The electronics cabinet of an outdoor robot stands on a flat deck. Rain runs over that deck, and the joint needs a seal.

Coordinates are in mm, x from the centreline, y toward the back; both sides are alike.

- Outer faces of the cabinet's walls: front at y = -209.5 out to x = 109; slanted from there to (200, -105); side at x = 200; back at y = 326. They are 1.5 mm sheet.
- A front panel stands before the front wall, out to y = -212.
- The side walls have a foot flange out to x = 218. The front and back walls stand on their bare edges.
- Four M5 screws only, at x = ±208 and y = -50 and 311, each in a steel ring 10 mm across that holds the gap at 2 mm.
- Water that does get in must be able to leave at the back.
- Yearly need: 150.

Four screws hold down more than half a metre of cabinet, and two walls rest on bare sheet edges. Only a soft seal closes under so little force, so this is 3 mm closed-cell EPDM foam, squeezed to the rings' 2 mm.

The outline follows the walls. At the sides the band is 26 mm wide, from x = 192 to 218, to fill the foot flange and surround the 10 mm ring holes. At the front it is 12.5 mm wide and reaches under the panel. At the back it is 11 mm, with the wall's edge about 1 mm inside its outer rim.

A 12 mm gap in the middle of the back band lets water out. Otherwise the gasket is one frame, 436 x 539 mm, cut flat by laser. One piece has no butt joints at the slanted corners, and at this volume a die would not pay.

CAD program (build123d, mm):

```python
"""Cabinet gasket."""

from collections import namedtuple
from build123d import *

SIDES = (-1, 1)
Gasket = namedtuple("Gasket", "sheet gap spacer")
THICK_FOAM = Gasket(3, 2, 10)
THIN_FOAM = Gasket(1.5, 1, 8)
WEEP_W = 12
SKIN_T = 1.5
LEDGE_X = 200
LEDGE_Y = -105
LIP_X = 218
FRONT_X, FRONT_Y = 109, -209.5
PANEL_Y = FRONT_Y - THIN_FOAM.gap - SKIN_T
BACK_Y = 326
CAB_SCREW_X = 208
CAB_SCREW_Y = (-50, 311)


def both_sides(half):
    """A whole outline from its half on +x."""
    return [*half, *[(-p[0], *p[1:]) for p in reversed(half) if p[0]]]


def outline(points):
    """A polygon; a third number rounds that corner."""
    turn = sum(a[0] * b[1] - a[1] * b[0] for a, b in zip(points, [*points[1:], points[0]]))
    with BuildSketch() as sketch:
        Polygon(*[tuple(p[:2]) for p in (points if turn > 0 else points[::-1])], align=None)
        for x, y, *radius in points:
            if radius and radius[0]:
                fillet(sketch.vertices().sort_by_distance((x, y, 0))[0], radius[0])
    return sketch.sketch


Plate = namedtuple("Plate", "plane face parent bend")


def flat(t, sketch, plane=Plane.XY):
    """A plain blank that lies on the plane."""
    with BuildPart() as piece:
        extrude(plane * sketch, amount=t, dir=plane.z_dir)
    piece.part.sheet = t, t, [Plate(plane.offset(t), sketch.face(), None, None)]
    return piece.part


def pierce(d, points):
    with Locations(*points):
        Circle(d / 2, mode=Mode.SUBTRACT)


CAB_BOLTS = [(s * CAB_SCREW_X, y) for s in SIDES for y in CAB_SCREW_Y]

rim = outline(both_sides([(FRONT_X, PANEL_Y), (LEDGE_X + 1, LEDGE_Y - 2), (LIP_X, LEDGE_Y + 15), (LIP_X, BACK_Y + 1)]))
room = outline(both_sides([(FRONT_X - 6, FRONT_Y + 10), (LEDGE_X - 8, LEDGE_Y + 4), (LEDGE_X - 8, BACK_Y - 10)]))
with BuildSketch() as blank:
    add(rim)
    add(room, mode=Mode.SUBTRACT)
    pierce(THICK_FOAM.spacer, CAB_BOLTS)
    with Locations((0, BACK_Y)):
        Rectangle(WEEP_W, 30, mode=Mode.SUBTRACT)

result = flat(THICK_FOAM.sheet, blank.sketch)
```
